Design the pin on which a lower arm swings in the foot of a scissor car jack. The foot has two walls of 2.5 mm sheet, 61.2 mm over their outer faces. Between them the arm bears on the pin through two packs, each 8 mm thick, whose outer faces are 55.6 mm apart. The arm presses with up to 14.3 kN, shared by both sides, and must swing freely through 56 degrees for the life of the jack. The pin goes in from one side, must never come out, and is used twice per jack: 200,000 a year.

Bending sets the diameter. Each side carries 7.2 kN over 5.55 mm, from the middle of the foot's wall to the middle of the pack. At 12 mm that gives 235 MPa; at 10 mm it would be 405.

The pin is a shouldered rivet, cold-headed from C10C wire, which is soft enough to rivet and gains strength in the heading. That strength has to be confirmed on samples.

Its tail steps down to 10 mm where it enters the far wall. The riveted end, spread to 14 mm, therefore clamps that wall against the shoulder and cannot squeeze the foot onto the arm. The near end has a 16 mm head, 2.5 mm thick, with 0.2 mm of play under it. Both outer rims are rounded by 1 mm. Phosphate is the finish.

CAD program (CadQuery, mm):

```python
"""Lower pin."""

import cadquery as cq

SIDE_PLAY = 0.3
PIN_D, PIN_HEAD_D, PIN_TAIL_D = 12, 16, 10  # shank and tail
HEAD_H, HEAD_R = 2.5, 1
TAIL_SPREAD, HEAD_PLAY = 4, 0.2  # the far wall is riveted against the shoulder, so the arm isn't pinched
SHEET = 2
UPPER_WIDTH = 39
LOWER_WIDTH = UPPER_WIDTH + 2 * (SIDE_PLAY + SHEET)
LOWER_SECTOR_T = 6
FOOT_T = 2.5
FOOT_WAIST = LOWER_WIDTH / 2 + LOWER_SECTOR_T + SIDE_PLAY + FOOT_T


def turned(profile):
    """A solid of revolution about z, from (radius, z) corners."""
    return cq.Workplane("XZ").polyline(profile).close().revolve(360, (0, 0, 0), (0, 1, 0))


half = FOOT_WAIST
wall = FOOT_T

spread, step, under = (PIN_TAIL_D + TAIL_SPREAD) / 2, wall - half, half + HEAD_PLAY
result = (
    turned([(0, -half - HEAD_H), (spread, -half - HEAD_H), (spread, -half), (PIN_TAIL_D / 2, -half), (PIN_TAIL_D / 2, step),
            (PIN_D / 2, step), (PIN_D / 2, under), (PIN_HEAD_D / 2, under), (PIN_HEAD_D / 2, under + HEAD_H), (0, under + HEAD_H)])
    .faces("<Z or >Z")
    .edges()
    .fillet(HEAD_R)
)
```
